This is the body of a pressure housing that keeps an underwater vehicle's electronics dry at 10 m, where the water presses with 0.1 MPa. The crew must be able to see a leak through it. One a year.

- The two caps' inner faces stand 312 mm apart, and the tube fills that distance.
- Each cap has a 140.7 mm plug: 12 mm long at the front, 20 mm at the rear. O-rings of 3.5 mm cord lie in grooves with a 135.4 mm root, 5.5 mm in at the front, 6 and 13 mm in at the rear. Fitted, they stand 142.4 mm across.
- The front cap also seals on the tube's end face and bears on it only outside 148.2 mm diameter.
- Rods and water press the caps on with up to 5 kN.
- Two cradles below are bored 152.8 mm.
- A tray with a 136.5 mm ring slides through.

Clear and pressure-tight points to cast acrylic tube, and the cradles fit the stock six-inch size: 152.4 mm outside with a 6.35 mm wall. Its nominal 139.7 mm bore passes the tray.

Cast tube is not round or exact enough to seal on. So it is sawn, faced to 312 mm, and bored at each end to 141 mm for a depth of 21 mm, just past the longer plug. On a 135.4 mm groove root that leaves 2.8 mm for a 3.5 mm cord, a squeeze of 20 per cent.

The rings would be cut by a square edge. Each mouth therefore opens at 20 degrees over 3 mm to 143.2 mm, 0.8 mm wider than the fitted rings. The inner end of each seat also runs out in a slope, which leaves no sharp corner in the acrylic.

Water loads the bored wall at 0.1 x 76.2/5.7 = 1.3 MPa. The front end's narrow bearing ring, 990 mm², carries 5 kN at about 5 MPa. Both are low for acrylic.

The part in CadQuery (millimetres):

```python
"""Tube."""

import math
import cadquery as cq

TUBE_OD, TUBE_ID, TUBE_L = 152.4, 139.7, 312  # six-inch cast tube, quarter-inch wall; picked for a measured bore of 138 to 140.6
TUBE_SEAT, SEAT_L = 141, 21  # bored at both ends, since cast tube strays too far to seal on
TUBE_LEAD, CHAMFER_ANGLE = 3, 20  # lead-in to ISO 3601-2: the mouth is 0.8 wider than the fitted rings


def section(*points):
    """The half section, as (radius, z), of a turned shape."""
    return cq.Workplane("XZ").polyline(points).close()


slope = math.tan(math.radians(CHAMFER_ANGLE))
end = [
    (TUBE_ID / 2, SEAT_L + (TUBE_SEAT - TUBE_ID) / 2 / slope),
    (TUBE_SEAT / 2, SEAT_L),
    (TUBE_SEAT / 2, TUBE_LEAD),
    (TUBE_SEAT / 2 + TUBE_LEAD * slope, 0),
    (TUBE_OD / 2, 0),
]
tube = section(*end, *[(r, TUBE_L - z) for r, z in reversed(end)]).revolve(360, (0, 0, 0), (0, 1, 0))

result = tube
```
